Join a sealing gun to a robot's tool flange. Heights are from the flange's face.

The flange follows ISO 9409-1-50-7-M6: 63 mm across, 31.5 mm centre bore, M6 threads and one 6 mm dowel on a 50 mm circle.

The gun begins with a rotary union. Its turning tail is 24.96 mm across and 29 mm long, and ends at a 44 mm shoulder, which must sit at 45 mm. Three conical dimples in the tail, 14.7 mm behind the shoulder at 0°, 110° and 250°, are there to hold it. The union's fixed housing, 64 mm across, starts at 50 mm.

The joint turns with up to 44 Nm, and the gun's weight bends it with about 15 Nm. The gun must go back at the same angle after each removal. It gets sealant and wash water. We need 300 a year, one per robot.

Two round joints on one axis make this a turned piece: a flange with a neck. Stainless 303 turns well and stands the wash water.

A spigot 4 mm deep centres it in the tool flange, and the dowel sets its angle. Four M6 screws hold the 12 mm flange. Their heads reach in to a radius of 20 mm, so the neck is 38 mm across and clears them by 1 mm.

The neck ends at 45 mm, where the union's shoulder rests. Its 25 mm socket is 30 mm deep, 1 mm more than the tail, so the shoulder seats first. That leaves a wall of 6.5 mm for three M6 cone-point screws.

The screws stand at 30 mm, while the dimples lie at 30.3. That 0.3 mm makes the cones pull the shoulder down. Their uneven spacing lets the gun go in one way only. At 44 Nm they share 44 / 0.0125 = 3.5 kN.

The model, in CadQuery:

```python
"""Gun adapter."""

import cadquery as cq

fit = 0.04  # comes off a pilot's diameter
lead_in = 0.6
pin_slip = 0.02  # a piece that slips over round dowels is reamed so much larger
clearance = {3: 3.4, 4: 4.5, 5: 5.5, 6: 6.6, 8: 9, 10: 11, 16: 16.5}

tool_d = 63
tool_circle = 50
tool_bore = 31.5
union_tail = 25
adapter_thick, adapter_height, adapter_r, socket_floor = 12, 45, 19, 15
pilot_height = 4
screw_d, screw_depth, screw_z = 6, 9, 30

# flange, neck with its socket, and the pilot below
adapter = (
    cq.Workplane("XY")
    .circle(tool_d / 2)
    .extrude(adapter_thick)
    .edges("%CIRCLE")
    .chamfer(lead_in)
    .faces(">Z")
    .workplane()
    .circle(adapter_r)
    .extrude(adapter_height - adapter_thick)
    .faces(">Z")
    .workplane()
    .hole(union_tail, adapter_height - socket_floor)
    .faces(">Z")
    .edges()
    .chamfer(lead_in)
    .faces("<Z")
    .workplane()
    .circle((tool_bore - fit) / 2)
    .extrude(pilot_height)
    .faces("<Z")
    .edges()
    .chamfer(lead_in)
)

# four screw holes and one reamed dowel hole in the flange
screw_holes = (
    cq.Workplane("XY")
    .polarArray(tool_circle / 2, 45, 360, 4)
    .circle(clearance[6] / 2)
    .extrude(adapter_thick)
)
dowel_hole = (
    cq.Workplane("XY")
    .center(tool_circle / 2, 0)
    .circle((6 + pin_slip) / 2)
    .extrude(adapter_thick)
)
adapter = adapter.cut(screw_holes).cut(dowel_hole)

# tapped holes through the neck's wall
cone_screw = (
    cq.Workplane("YZ", origin=(adapter_r - screw_depth, 0, screw_z))
    .circle(screw_d / 2)
    .extrude(screw_depth + 1)
)
for angle in (0, 110, 250):
    adapter = adapter.cut(cone_screw.rotate((0, 0, 0), (0, 0, 1), angle))

result = adapter
```
